The front wheels of a toy car turn freely, each on a pin fixed in its steering knuckle. Please design that pin; 200,000 a year.

Measure outward from the kingpin's axis. The knuckle has a hole right through, 1.75 mm across, from −4.3 to +4.3 mm. The wheel's plastic hub runs from 4.5 to 14.0 mm with a 1.95 mm bore, and is 4.2 mm across at its outer end. The wheel must stay on, with about 0.15 mm of play at that end, set by the assembly press without measuring.

The tyre's middle is at 10.5 mm. A hard landing puts 12 N there, across the pin. The toy is used indoors.

Bending settles the material. At the knuckle's face, 4.3 mm out, the landing gives 12 × (10.5 − 4.3) = 74 N mm. A 1.8 mm pin has a section modulus of 0.57 mm³, so it sees 130 MPa. Hardened 420 stainless carries that with ease and gives the plastic hub a smooth, rust-free journal.

At 1.8 mm the pin is tight in the 1.75 mm hole and leaves the wheel 0.15 mm of play. A plain shank would hold by 0.05 mm of squeeze alone, so the part in the knuckle has a straight knurl for grip. It is 1.88 mm across its crests, and 1.9 mm at most, so that it bites into the knuckle and still passes the hub's 1.95 mm bore. It ends 8 mm from the tip, 0.6 mm inside the knuckle's outer face, and is rolled on before the pin is hardened.

A head 3.4 mm across and 0.8 mm thick keeps the wheel on and stays within the hub's 4.2 mm. Shank and head come from wire in two blows, with no turning waste.

The shank is 18.45 mm long. Pressed in until its tip is flush with the knuckle's inner end, against a flat anvil, the head stops at 14.15 mm, which leaves the 0.15 mm asked for.

The model, in FreeCAD:

```python
"""Stub axle. z = 0 is the underside of the head, 14.15 mm out from the kingpin's axis; +z points outward, and the shank runs toward -z."""

import math

import FreeCAD as App
import Part
from FreeCAD import Vector

WHEEL_X = 95
KINGPIN_X = 84.5
RIM_HUB = (-6, 3.5)
STUB_D = 1.8
STUB_HEAD_D = 3.4
STUB_HEAD_H = 0.8
KNURL_D = 1.88  # across the crests: over the knuckle's 1.75 mm hole, and under the hub's 1.95 mm bore
KNURL_TEETH = 20
KNURL_L = 8  # from the tip to the knurl's outer end
STUB_PLAY = 0.15
KNUCKLE_BOSS_L = 8.6
STUB_L = WHEEL_X + RIM_HUB[1] + STUB_PLAY - KINGPIN_X + KNUCKLE_BOSS_L / 2  # the pin is pressed through the knuckle until its tip meets a flat anvil, which sets the wheel's play


def turned(outline):
    """Body of revolution about the z axis, from an outline of (radius, z)."""
    points = [Vector(r, 0, z) for r, z in outline]
    face = Part.Face(Part.makePolygon(points + points[:1]))
    return face.revolve(Vector(0, 0, 0), Vector(0, 0, 1), 360)


pin = turned([(0, -STUB_L), (STUB_D / 2 - 0.2, -STUB_L), (STUB_D / 2, 0.2 - STUB_L), (STUB_D / 2, 0), (STUB_HEAD_D / 2, 0), (STUB_HEAD_D / 2, STUB_HEAD_H - 0.3), (STUB_HEAD_D / 2 - 0.3, STUB_HEAD_H), (0, STUB_HEAD_H)])

# the straight knurl starts just past the tip's chamfer
points = []
for k in range(2 * KNURL_TEETH):
    r = KNURL_D / 2 - 0.14 * (k % 2)
    a = math.pi * k / KNURL_TEETH
    points.append(Vector(r * math.cos(a), r * math.sin(a), 0.3 - STUB_L))
knurl = Part.Face(Part.makePolygon(points + points[:1])).extrude(Vector(0, 0, KNURL_L - 0.3))

result = pin.fuse(knurl).removeSplitter()
Part.show(result)
```
